This body joins a small reversible gear pump to its motor. Take the motor's face as zero and its shaft as centre. The motor has a recess 30 mm across and 14 mm deep, where an 18 mm coupling ends 2 mm short of the face, and two M5 threads, 25.5 mm either side of the shaft. Two 17-tooth gears of module 1, 18.92 mm over the tips, run between 17 and 25 mm from the face, one on the shaft's centre and one 17 mm above it, with 0.02 mm of end play in all. Their 8 mm shafts turn in bushes 10 mm outside and 8 mm long. Both shafts are bored 3 mm and lead leaked oil through the cover to the reservoir; the lower one takes it from the shaft seal's chamber by a cross hole 7.25 mm from the face. A flat cover closes the gears at 25 mm; its two oil ports lie midway between the shafts, 7.5 mm to each side. An 8 × 22 × 6 mm shaft seal protects the motor, and its chamber needs a drain screw. Oil reaches 95 bar in one direction and 125 in the other. The mounting surface is 42 mm below the shaft. Damp sea air; 400 a year.

End play decides whether this pump holds pressure, so the cover face and the pocket floor are milled in one set-up, each to ±0.01 mm. Their errors can still add up to 0.02 mm, the whole end play, so each pair of gears is ground to match its own pockets, measured after anodising. The body is 6061, turned to 70 mm, milled and hard anodised for the gears to run against.

The pockets are 19 mm across, 0.04 mm clear of the tips. Two grooves 0.8 mm deep in the floor let trapped oil escape from the mesh; the 2.8 mm land between them is one base pitch seen across, so they never join inlet to outlet.

An oval seal groove surrounds both pockets. If all the area out to its outer wall saw 125 bar, the cover would lift with 1,008 mm² × 12.5 = 12.6 kN. Of the four M5 screws, the lower two stand nearer the middle of that area and take 3.5 kN each, the upper two 2.8 kN. Stainless screws of class 70 yield at 6.4 kN; tightened to 4.5 kN, they keep the cover shut. Two dowels place the cover.

On the motor side a 29.95 mm register with an O-ring groove centres the body. The coupling turns inside it; the shaft seal sits beyond, from 0 to 6 mm, behind a circlip. The drain hole enters 7.5 mm below the shaft's level, clear of the motor screw.

The part in CadQuery (millimetres):

```python
"""Gear housing."""

import cadquery as cq

M5 = (5, 0.8)
RING_W = 2
RING_DEPTH = 1.15
SLIP = 0.05
REAM_STOCK = 0.2
REAM_SHORT = 0.5
POINT = 0.3  # height of a drill's point over its diameter
REGISTER_D = 30
REGISTER_L = 6
MOTOR_SCREWS = [(side * 25.5, 0) for side in (-1, 1)]  # they pass through the whole pump head, which comes off the motor unopened
PUMP_D = 70
PUMP_AF = 62
HOUSING_L = 25
MODULE = 1
TEETH = 17
GEAR_W = 8
CENTRES, POCKET_D = MODULE * TEETH, MODULE * (TEETH + 2)
GEAR_BUSH_D = 10
BUSH_ROOM = 10
LIP_D, LIP_L, CAVITY_D, CAVITY_END = 22, 6, 20, 8.5
LIP_GROOVE_D = 23
LIP_GROOVE_W = 1.1
TRAP_LAND, TRAP_W, TRAP_R, TRAP_DEPTH = 2.8, 4, 1.5, 0.8  # grooves that let trapped oil out of the mesh; the land between them is one base pitch, seen across
PUMP_PORT_Y = 7.5
PUMP_PORT_D = 5
FACE_RING_R = 12.3
HEAD_SCREWS = [(y, w) for y in (-16.5, 16.5) for w in (-5, 25)]
HOUSING_DOWELS = [(-22, 13), (22, 13)]
DOWEL_D = 4
DOWEL_HOLE = 5.5
HEAD_TAP = 11
M5_CLEAR = 5.5
BLEED_AT, BLEED_W, BLEED_TAP, BLEED_WAY = 7.5, -7.5, 9, 3  # this screw drains the seal's room


def reamed(d, depth):
    return [(d + 0.6, 0.3, d), (d, depth), (d - REAM_STOCK, depth + REAM_SHORT)]


def bores(plane, points, *steps, point=False):
    """Stepped holes that run from the plane, against its normal. Steps are (diameter, depth) or, for a taper, (diameter, depth, diameter there)."""
    profile, top = [(0, 0)], 0
    for d, depth, *taper in steps:
        end = taper[0] if taper else d
        for corner in ((d / 2, -top), (end / 2, -depth)):
            if corner != profile[-1]:
                profile.append(corner)
        top = depth
    profile.append((0, -top - point * POINT * end))
    tool = cq.Workplane("XZ").polyline(profile).close().revolve(360, (0, 0, 0), (0, 1, 0)).val()
    return cq.Workplane(plane).pushPoints(points).eachpoint(lambda loc: tool.moved(loc), True)


def on_face(z, way=1):
    return cq.Plane(origin=(0, 0, z), xDir=(1, 0, 0), normal=(0, 0, way))


GEAR_AT = HOUSING_L - GEAR_W
GEAR_CENTRES = [(0, 0), (0, CENTRES)]
LIP_SEAT = [(LIP_D + 1, 0.9, LIP_D), (LIP_D, REGISTER_L + LIP_L), (CAVITY_D, REGISTER_L + CAVITY_END)]
TRAP_L = PUMP_PORT_Y + TRAP_R - TRAP_LAND / 2
TRAPS = [(side * (TRAP_LAND + TRAP_L) / 2, CENTRES / 2) for side in (-1, 1)]

# turned body with its register, then the two flats
register = (
    cq.Workplane("XY")
    .circle((REGISTER_D - SLIP) / 2)
    .extrude(-REGISTER_L)
    .faces("<Z")
    .edges()
    .chamfer(0.7)
)
register_groove = (
    cq.Workplane("XY")
    .workplane(offset=-4.2)
    .circle((REGISTER_D + 1) / 2)
    .circle(REGISTER_D / 2 - RING_DEPTH)
    .extrude(RING_W)
)
housing = (
    cq.Workplane("XY")
    .circle(PUMP_D / 2)
    .extrude(HOUSING_L)
    .edges("%CIRCLE")
    .chamfer(0.5)
    .union(register)
    .cut(register_groove)
    .intersect(cq.Workplane("XY").box(PUMP_AF, 2 * PUMP_D, 2 * PUMP_D))
)

# lip seal's seat
housing = housing.cut(bores(on_face(-REGISTER_L, -1), [(0, 0)], *LIP_SEAT))
housing = housing.cut(cq.Workplane("XY").circle(LIP_GROOVE_D / 2).extrude(-LIP_GROOVE_W))

# gear pocket and ports
pocket = cq.Workplane("XY").workplane(offset=GEAR_AT).circle(POCKET_D / 2).extrude(GEAR_W)
ports = (
    cq.Workplane("XY")
    .workplane(offset=GEAR_AT)
    .center(0, CENTRES / 2)
    .slot2D(2 * PUMP_PORT_Y + PUMP_PORT_D, PUMP_PORT_D)
    .extrude(GEAR_W)
)
housing = housing.cut(pocket.union(pocket.translate((0, CENTRES, 0))).union(ports))

trap_grooves = (
    cq.Workplane("XY")
    .workplane(offset=GEAR_AT - TRAP_DEPTH)
    .pushPoints(TRAPS)
    .rect(TRAP_L, TRAP_W)
    .extrude(TRAP_DEPTH)
    .edges("|Z")
    .fillet(TRAP_R)
)
housing = housing.cut(trap_grooves)
housing = housing.cut(bores(on_face(GEAR_AT), GEAR_CENTRES, *reamed(GEAR_BUSH_D, BUSH_ROOM - REAM_SHORT)))

# face ring's groove
ring_outside, ring_inside = 2 * FACE_RING_R + RING_W, 2 * FACE_RING_R - RING_W
face_groove = (
    cq.Workplane("XY")
    .workplane(offset=HOUSING_L)
    .center(0, CENTRES / 2)
    .slot2D(CENTRES + ring_outside, ring_outside, 90)
    .slot2D(CENTRES + ring_inside, ring_inside, 90)
    .extrude(-RING_DEPTH)
)
housing = housing.cut(face_groove)

# screws, dowels and bleed
housing = housing.cut(bores(on_face(HOUSING_L), HEAD_SCREWS, (M5[0], HEAD_TAP), (4.2, HEAD_TAP + 2), point=True))
housing = housing.cut(bores(on_face(HOUSING_L), MOTOR_SCREWS, (M5_CLEAR, HOUSING_L)))
housing = housing.cut(bores(on_face(HOUSING_L), HOUSING_DOWELS, *reamed(DOWEL_D, DOWEL_HOLE), point=True))
bleed_face = cq.Plane(origin=(-PUMP_AF / 2, BLEED_W, BLEED_AT), xDir=(0, 1, 0), normal=(-1, 0, 0))
housing = housing.cut(
    bores(
        bleed_face,
        [(0, 0)],
        (M5[0], BLEED_TAP),
        (4.2, BLEED_TAP + 2),
        (4.2, BLEED_TAP + 2.35, BLEED_WAY),
        (BLEED_WAY, PUMP_AF / 2 - 3),
    )
)

result = housing
```
